Carry the foot plate of a leg exerciser between two ankle hubs whose inner faces are 189 mm apart, and let a carer lock it at -30, 0, 20, 40 or 60 degrees, positive with the toes away from the shin; 300 a year. From the ankle axis with the foot at 0, the plate's back lies 37 mm away, with M6 screws 28 mm to either side of the middle at axis height; each hub brings an 8 mm pivot shoulder, a 4 mm locking point 7 mm away from the plate and 14.5 mm heelward, and a 5.6 mm stop screw head 6 mm plateward and 12.7 mm toeward, which limits travel to -30 and 60. Each side also holds a bush of 13 mm with a 15.5 mm countersunk head, 20 mm away from the plate and 31 mm heelward, and a spasm pushes the plate with 420 N, 135 mm toeward of the axis.

A spasm gives 420 × 0.135 = 57 N m, half to each side. Sheet bent to a U reaches both hubs and backs the plate in one piece, with all holes cut flat by laser. The back is 50 mm high and 3 mm thick. Between plate and ear it is twisted by 28 N m, which gives 3 × 28,350 / (50 × 3²) = 189 MPa in shear. That is too much for mild sheet, so it is 42CrMo4, chromed.

Each ear has five 4.1 mm holes at 16 mm radius, one per setting. A locking point carries 57 / (2 × 0.016) = 1.8 kN, or about 148 MPa of bearing pressure on the hole.

An arc slot 6 mm wide at 14 mm radius runs over the stop screw's head, and its ends limit the travel. A lug 22 mm wide reaches out to the bush, whose hole is countersunk so that the head lies flush. The bends have 6 mm inside radius.

The model, in CadQuery:

```python
"""Foot bracket. A U behind the sole. Its ears have a hole for each setting, and the ends of their arc slots stop the ankle."""

import math
import cadquery as cq


def sin(degrees):
    return math.sin(math.radians(degrees))


def cos(degrees):
    return math.cos(math.radians(degrees))


ANKLE_RANGE = (-30, 60)
CALF_Y = 114
SIDES = (-1, 1)
SOCKET_PLAY = 0.1
CLEARANCE = {3: 3.4, 4: 4.5, 5: 5.5, 6: 6.6, 8: 9}
ANKLE_D = 50
ANKLE_T = 26
ANKLE_Y = CALF_Y - ANKLE_T / 2
JOURNAL_L = 6.5
PIVOT_D = 8
LOCK_R, LOCK_ANGLE = 16, 245
ANKLE_STEPS = (-30, 0, 20, 40, 60)
LOCK_HOLE = 4.1
ANKLE_STOP_AT = (14, 65)
ANKLE_STOP_HEAD = 5.6
ANKLE_STOP_SLOT = 6
LUG_R = 37
MODE_ANGLE, MODE_LUG_D, MODE_BUSH, MODE_BUSH_HEAD = 237.5, 22, (13, 16), 15.5  # on the foot bracket
EAR_T, EAR_BEND_R = 3, 6
EAR_Y = ANKLE_Y - JOURNAL_L
SOLE_U, SOLE_T, FOOT_PLATE_T, FOOT_SCREW_Y = 24, 7, 5, 28
TAPE_T = 1  # hook tape, which holds on the looped backs of the padding
FOOT_PLATE_U = SOLE_U + SOLE_T + TAPE_T
FOOT_BACK_U = FOOT_PLATE_U + FOOT_PLATE_T


def polar(radius, angle):
    return radius * cos(angle), radius * sin(angle)


def block(u, y, bend_r):
    """A block from behind the ears to u, y to each side, with its two front corners rounded."""
    return (
        cq.Workplane("XY")
        .box(u + ANKLE_D, 2 * y, 2 * ANKLE_D)
        .translate(((u - ANKLE_D) / 2, 0, 0))
        .edges("|Z and >X")
        .fillet(bend_r)
    )


def bracket_blank():
    reach = EAR_Y + 1
    (stop_r, stop_angle), play = ANKLE_STOP_AT, math.degrees((ANKLE_STOP_SLOT - ANKLE_STOP_HEAD) / 2 / ANKLE_STOP_AT[0])

    # the bent sheet
    blank = block(FOOT_BACK_U + EAR_T, EAR_Y, EAR_BEND_R + EAR_T).cut(
        block(FOOT_BACK_U, EAR_Y - EAR_T, EAR_BEND_R)
    )

    # its outline from the side
    outline = (
        cq.Workplane("XZ")
        .circle(ANKLE_D / 2)
        .extrude(reach, both=True)
        .union(cq.Workplane("XZ").center(ANKLE_D / 2, 0).rect(ANKLE_D, ANKLE_D).extrude(reach, both=True))
        .union(
            cq.Workplane("XZ")
            .transformed(rotate=(0, 0, MODE_ANGLE))
            .center(LUG_R / 2, 0)
            .slot2D(LUG_R + MODE_LUG_D, MODE_LUG_D)
            .extrude(reach, both=True)
        )
    )

    # pivot and lock holes
    pivot = cq.Workplane("XZ").circle((PIVOT_D + SOCKET_PLAY) / 2).extrude(reach, both=True)
    locks = (
        cq.Workplane("XZ")
        .pushPoints([polar(LOCK_R, LOCK_ANGLE + step) for step in ANKLE_STEPS])
        .circle(LOCK_HOLE / 2)
        .extrude(reach, both=True)
    )

    # arc slot of the ankle stop
    start, end = stop_angle + ANKLE_RANGE[0] + play, stop_angle + ANKLE_RANGE[1] - play
    middle = (start + end) / 2
    inner_r, outer_r = stop_r - ANKLE_STOP_SLOT / 2, stop_r + ANKLE_STOP_SLOT / 2
    stop_slot = (
        cq.Workplane("XZ")
        .moveTo(*polar(inner_r, start))
        .threePointArc(polar(inner_r, middle), polar(inner_r, end))
        .tangentArcPoint(polar(outer_r, end), relative=False)
        .threePointArc(polar(outer_r, middle), polar(outer_r, start))
        .tangentArcPoint(polar(inner_r, start), relative=False)
        .close()
        .extrude(reach, both=True)
    )

    return (
        blank.intersect(outline)
        .cut(pivot)
        .cut(locks)
        .cut(stop_slot)
        .faces(">X")
        .workplane(origin=(0, 0, 0))
        .pushPoints([(s * FOOT_SCREW_Y, 0) for s in SIDES])
        .hole(CLEARANCE[6], EAR_T)
    )


lug_x, lug_z = polar(LUG_R, MODE_ANGLE)
bracket = bracket_blank()
for ear in ("<Y", ">Y"):
    bracket = (
        bracket.faces(ear)
        .workplane(origin=(lug_x, 0, lug_z))
        .cskHole(MODE_BUSH[0], MODE_BUSH_HEAD, 90, EAR_T)
    )

result = bracket
```
